Design the piece that holds down a gear rack's guide block. Datum is the pinion shaft's axis, x forward, z up. Two upright steel cheeks, 5 mm thick, face each other 130 mm apart and run from x = -123 to 57 at the height in question. The guide block, 80 x 60 mm, is centred at x = -10 with its top at z = 172.2. It has two M8 threads from above, at x = -35 and 15. Shims between block and your piece set the tooth mesh; start with at least 1.5 mm of them, so that it can be corrected both ways.

The rack pushes the block up with at most 12 kN. A thin cover, 126 mm wide, ends at x = -45 and needs a rest at z = 186. A hood's wall stands at x = 66. Indoors, 20 a year.

The rack's upward push goes into this piece and out into the two cheeks, so it is a plate welded between them: 130 mm wide, 118 mm long and 12 mm thick, laser-cut from S355.

With its top at z = 186 to carry the cover, its underside is at 174. That leaves 1.8 mm for shims over the block. It runs from x = -56 to 62, so the cover's end overlaps it by 11 mm and the hood's wall stays 4 mm away.

Taken as simply supported with the load in the middle, it sees 12 kN x 130 / 4 = 390 N m. Across the two screw holes the section is (118 - 18) x 12² / 6 = 2,400 mm³, so the stress is 163 MPa, under half the yield.

Two 9 mm holes let M8 screws pull the block up against the shims from above. They are drilled in a jig.

The model, in CadQuery:

```python
"""Bridge. Its origin is the middle of its underside, at x = 3, z = 174 from the shaft's axis."""

import cadquery as cq

SIDES = (-1, 1)  # back, front
CLEAR = {3: 3.4, 4: 4.5, 5: 5.5, 6: 6.6, 8: 9, 10: 11, 12: 13.5}
TUBE_W = 60
TWIN_Y = 100  # middle of the frame tube outside each cheek
GAP_Y = TWIN_Y - TUBE_W / 2
NOSE_X = 62
CHEEK_T = 5
BRIDGE = (118, 2 * (GAP_Y - CHEEK_T), 12)
BRIDGE_X = NOSE_X - BRIDGE[0] / 2
RACK_GUIDE_X = -10
RACK_GUIDE_SCREWS = 25

BRIDGE_HOLES = [(RACK_GUIDE_X - BRIDGE_X + k * RACK_GUIDE_SCREWS, 0) for k in SIDES]

plate = (
    cq.Workplane("XY")
    .box(*BRIDGE, centered=(True, True, False))
    .faces(">Z")
    .workplane(origin=(0, 0, 0))
    .pushPoints(BRIDGE_HOLES)
    .hole(CLEAR[8])
)

result = plate
```
